End closure for a toy's geared motor module. Heights are measured outward from the seam with the case.

- The case is acetal. Its rim is eight-sided, 23.8 mm wide, 28.4 mm high and 1.3 mm thick.
- A 130-size motor ends 0.1 mm below the seam and must be kept from sliding out. Its rear bearing, 6.1 mm across, stands 1.4 mm above the seam. Two terminals, 6.6 mm above and below the middle, stand 2.9 mm above it.
- A two-core lead, 2.4 mm thick, leaves at the middle of the top edge. A tug must not reach the solder.
- Frame pins (4.96 mm shank, 7.85 mm long from the middle of a collar 5.9 mm across and 1.6 mm thick, 5.3 mm lips) enter from both sides, 4 mm above the seam and 8 mm above and below the middle.
- A bumper on two of these pins may push with 5.2 N.
- The module is closed once, then tested, and never reopened. 200,000 a year.

Because the module is never reopened, the cap is welded on. That asks for the same plastic as the case, acetal. A spigot 1.5 mm deep locates it inside the rim and forms the shear joint of an ultrasonic weld. One that just fitted the rim would leave nothing to melt. So only its tip, 0.5 mm long and 0.9 mm thick, fits and leads it in. Above the tip the spigot is 1.2 mm thick and 0.3 mm too large for the rim on each side; that melts as the cap sinks the last 1.0 mm to the seam.

The flat areas round the inner pocket stop the motor after 0.1 mm of play. The pocket is 6.3 mm deep, so the terminals and the parted lead have room.

A notch 2.0 mm deep takes the 2.4 mm lead and squeezes it by 0.4 mm against the case's rim. The jacket should take a tug, not the solder, but the squeeze alone can't see to that: the cap's top slopes away over the notch, whose roof overlaps the rim by only 0.5 mm. At some 2 MPa in the jacket that grips with about 2 N, and the toy hung by its lead pulls with 5 N. So the lead's designer is asked for a sleeve crimped on its jacket, 3.6 mm across and 2 mm long. At the same 2 MPa and a friction of 0.4 it grips the jacket with π × 2.4 × 2 × 2 × 0.4 = 12 N. From 9.8 to 12.0 mm above the middle the notch is 3.8 mm wide and 2.9 mm deep, so that the sleeve stops against the cap. The sloped wall outside it is still 0.7 mm thick at its thinnest. The sleeve's lowest 0.8 mm lies inside the case's rim, where the spigot is left out.

A block across the cap has four blind pin holes, two from each side, formed by two slides. Behind each is a window in which the pin's lips spread. The top and bottom slope in toward this block.

The price of welding is that a worn motor means a new module.

The model, in CadQuery:

```python
"""Motor cap. Closes the module and holds the can down; two blind pin holes enter it from each side.
z runs outward from the module's far end, so that the seam lies at z = 48; y points up."""

import math
import cadquery as cq

PITCH = 8
BEAM_T = 7.8
HOLE_D, RECESS_D, RECESS_DEEP = 4.9, 6.2, 0.75
DRAFT = 0.6
WINDOW_W, WINDOW_L = 5.7, 1.1  # opening behind a blind pin hole, in which the pin's lips spread


def turned(points):
    """A solid of revolution about z through (radius, z) points."""
    return cq.Workplane("XZ").polyline(points).close().revolve(360, (0, 0, 0), (0, 1, 0))


def blind_hole(deep=PITCH - 0.9):
    """The room of a pin hole that enters at z = 0 and runs up z."""
    return turned([(0, -0.1), (RECESS_D / 2 + 0.02, -0.1), (RECESS_D / 2, 0.1 + RECESS_DEEP), (HOLE_D / 2 + 0.05, 0.1 + RECESS_DEEP), (HOLE_D / 2, deep), (0, deep)])


def window(deep):
    """The room behind a blind pin hole, raised along z from a parting at the origin; its short side lies along x."""
    spread = 2 * deep * math.tan(math.radians(DRAFT))
    return (
        cq.Workplane("XY")
        .rect(WINDOW_L, WINDOW_W)
        .workplane(offset=deep)
        .rect(WINDOW_L + spread, WINDOW_W + spread)
        .loft(ruled=True)
    )


WINDOW_AT = PITCH - 1 + WINDOW_L / 2
DC_MOTOR_BOSS = 6.1  # the motor's rear bearing, diameter
MODULE_L, MODULE_W, MODULE_H, MODULE_WALL, SEAM = 7 * PITCH, 3 * PITCH - 0.2, 28.4, 1.3, 6 * PITCH
RIM = (MODULE_W / 2, 7.4), (4.6, MODULE_H / 2)
CAP_LAND, CAP_LOW = 0.8, 12.1  # the cap's top and bottom run on from the seam, and then slope down to its pin holes
SPIGOT_T, SPIGOT_L = 0.9, 1.5  # locates the cap, and is the shear joint of its ultrasonic weld, drawn as moulded
SPIGOT_TIP, MELT = 0.5, 0.3  # the tip leads the spigot in; above it the spigot is so much too large on each side, and melts
SPIGOT_DRAFT = 2
LEAD_D = 2.4
LEAD_PINCH = 2.0
SLEEVE_D, SLEEVE_L, SLEEVE_STOP = 3.6, 2.0, 12.0  # crimped on the lead's jacket; the cap stops its outer end so far above the middle


def module_section(corners, z, inset=0):
    """The outline of the module at z, an octagon."""
    (side_x, side_y), (top_x, top_y) = corners
    side, top = (side_x - inset, side_y - 0.4 * inset), (top_x - 0.4 * inset, top_y - inset)
    upper = [side, top, (-top[0], top[1]), (-side[0], side[1])]
    points = upper + [(-x, -y) for x, y in upper]
    return cq.Wire.makePolygon([cq.Vector(x, y, z) for x, y in points], close=True)


def ruled_loft(start, end):
    return cq.Workplane(obj=cq.Solid.makeLoft([start, end], True))


def lug_block(z):
    """The block across the end of the module that carries the four blind pin holes."""
    return (
        cq.Workplane("YZ", origin=(0, 0, z))
        .slot2D(2 * PITCH + BEAM_T, BEAM_T)
        .extrude(MODULE_W / 2, both=True)
    )


def lug_rooms(z, way):
    hole = blind_hole().rotate((0, 0, 0), (0, 1, 0), -way * 90)
    return [hole.translate((way * 1.5 * PITCH, y, z)) for y in (PITCH, -PITCH)]


def cap_room():
    """The inside of the motor cap, for the can's boss and tabs, and the notch that grips the lead and stops its sleeve."""
    notch = (
        cq.Workplane("XZ", origin=(0, 0, SEAM))
        .slot2D(2 * LEAD_PINCH, LEAD_D + 0.2, 90)
        .extrude(-MODULE_H / 2 - 0.1)
    )
    seat = (
        cq.Workplane("XZ", origin=(0, SLEEVE_STOP, SEAM))
        .slot2D(LEAD_PINCH + SLEEVE_D + 0.2, SLEEVE_D + 0.2, 90)
        .extrude(SLEEVE_L + 0.2)
    )
    room = notch.union(seat)
    for wide, high in ((MODULE_W - 5.4, DC_MOTOR_BOSS + 1.3), (5.4, 2 * PITCH + 1.6)):
        pocket = (
            cq.Workplane("XY", origin=(0, 0, SEAM))
            .placeSketch(cq.Sketch().rect(wide, high).vertices().fillet(1.2))
            .extrude(MODULE_L - SEAM - MODULE_WALL - 0.4, taper=DRAFT)
            .faces(">Z")
            .edges()
            .fillet(0.8)
        )
        room = room.union(pocket)
    return room


def under_cap_slopes():
    half = [(MODULE_L, 0), (MODULE_L, SEAM + CAP_LAND), (MODULE_H / 2, SEAM + CAP_LAND), (CAP_LOW, MODULE_L - PITCH / 2)]
    return (
        cq.Workplane("YZ")
        .polyline([*half, *[(-y, z) for y, z in reversed(half)]])
        .close()
        .extrude(MODULE_L, both=True)
    )


def spigot():
    """The drafted spigot, open at the top and bottom of the module."""
    draw_in = SPIGOT_L * math.tan(math.radians(SPIGOT_DRAFT))
    down = cq.Vector(0, 0, -SPIGOT_L)
    outside = module_section(RIM, SEAM, MODULE_WALL)
    inside = module_section(RIM, SEAM, MODULE_WALL + SPIGOT_T)
    gap = (
        cq.Workplane("XY", origin=(0, 0, SEAM))
        .rect(PITCH, MODULE_H)
        .workplane(offset=-SPIGOT_L)
        .rect(PITCH + 2 * draw_in, MODULE_H + 2 * draw_in)
        .loft(ruled=True)
    )
    return (
        ruled_loft(outside, outside.offset2D(-draw_in, "intersection")[0].translate(down))
        .cut(ruled_loft(inside, inside.offset2D(draw_in, "intersection")[0].translate(down)))
        .cut(gap)
    )


def melting():
    """What melts."""
    deep = SPIGOT_L - SPIGOT_TIP
    down = cq.Vector(0, 0, -deep)
    outside = cq.Solid.extrudeLinear(module_section(RIM, SEAM, MODULE_WALL - MELT), [], down)
    inside = cq.Solid.extrudeLinear(module_section(RIM, SEAM, MODULE_WALL + SPIGOT_T / 2), [], down)
    gap = cq.Workplane("XY", origin=(0, 0, SEAM)).rect(PITCH + 1, MODULE_H).extrude(-deep)
    return cq.Workplane(obj=outside).cut(cq.Workplane(obj=inside)).cut(gap)


lug = MODULE_L - PITCH / 2
cap = (
    ruled_loft(module_section(RIM, SEAM, 0.1), module_section(RIM, lug, 0.05))
    .intersect(under_cap_slopes())
    .union(lug_block(lug))
    .union(spigot())
    .union(melting())
)
behind = [
    window(PITCH).translate((way * (1.5 * PITCH - WINDOW_AT), y, lug - WINDOW_W / 2))
    for way in (1, -1)
    for y in (PITCH, -PITCH)
]
for room in [cap_room(), *lug_rooms(lug, 1), *lug_rooms(lug, -1), *behind]:
    cap = cap.cut(room)

result = cap
```
